An oil-immersion objective has a rear doublet that must stay centred and at a set distance from the lens group ahead. This part carries it.

Count from the end face of the mount ahead, backward. That face is a ring of 6.0 to 9.8 mm diameter, and a lens bulges 0.2 mm out of it. The cell's bore is 10 mm up to 6.9 mm, then widens. A threaded ring of 8.2 mm bore clamps at 8.9 mm with about 50 N. The doublet is 8 mm in diameter with a 3 mm rim and 7.2 mm clear aperture; its flat face looks forward and belongs at 0.6 mm. It is cemented in. Light inside the tube must not glitter. 20,000 a year.

This mount is spacer, lens seat and pressure sleeve in one. It is turned from free-cutting brass, so that seat and outside run true to each other, and then blackened.

The outside is 9.97 mm in the 10 mm bore. That slip fit centres the doublet with no adjustment, guided over 6.9 mm of length. The full length is 8.9 mm and passes the clamping force on to the mount ahead.

The bore is 8.02 mm from the rear, so the doublet drops in with 0.02 mm of play. It rests its flat face on a ledge 0.6 mm from the front end, which fixes the air gap. The ledge opens to 7.2 mm, the clear aperture, and also gives room to the lens that bulges from ahead.

The wall is nearly 1 mm thick. At 50 N on about 28 mm² it carries under 2 MPa.

The model, in OpenSCAD:

```openscad
// Rear mount 100x. z runs forward, from the objective's shoulder toward the specimen;
// the end face of the mount ahead, from which the brief counts backward, is at z = 38.9.

$fn = 96;

REAR_DOUBLET_D = 8;
REAR_DOUBLET_Z = 38.3;  // z of its flat face
MIDDLE_DOUBLET_Z = 41.9;

// the mounts' lengths set the air gaps
MOUNT_D = 10;
MOUNT_BACK = 30;
MIDDLE_L = 3.4;
MIDDLE_LEDGE = 0.4;
LENS_PLAY = 0.02;

CELL_FLOOR = MIDDLE_DOUBLET_Z + MIDDLE_LEDGE;
MOUNT_FRONT = CELL_FLOOR - MIDDLE_L;
BORE_D = 7.2;
eps = 0.01;

module rear_mount() {
    difference() {
        translate([0, 0, MOUNT_BACK])
            cylinder(d = MOUNT_D - 0.03, h = MOUNT_FRONT - MOUNT_BACK);

        // lens seat, open at the back
        translate([0, 0, MOUNT_BACK - eps])
            cylinder(d = REAR_DOUBLET_D + LENS_PLAY, h = REAR_DOUBLET_Z - MOUNT_BACK + eps);

        // clear bore through the ledge
        translate([0, 0, MOUNT_BACK - eps])
            cylinder(d = BORE_D, h = MOUNT_FRONT - MOUNT_BACK + 2 * eps);
    }
}

rear_mount();
```
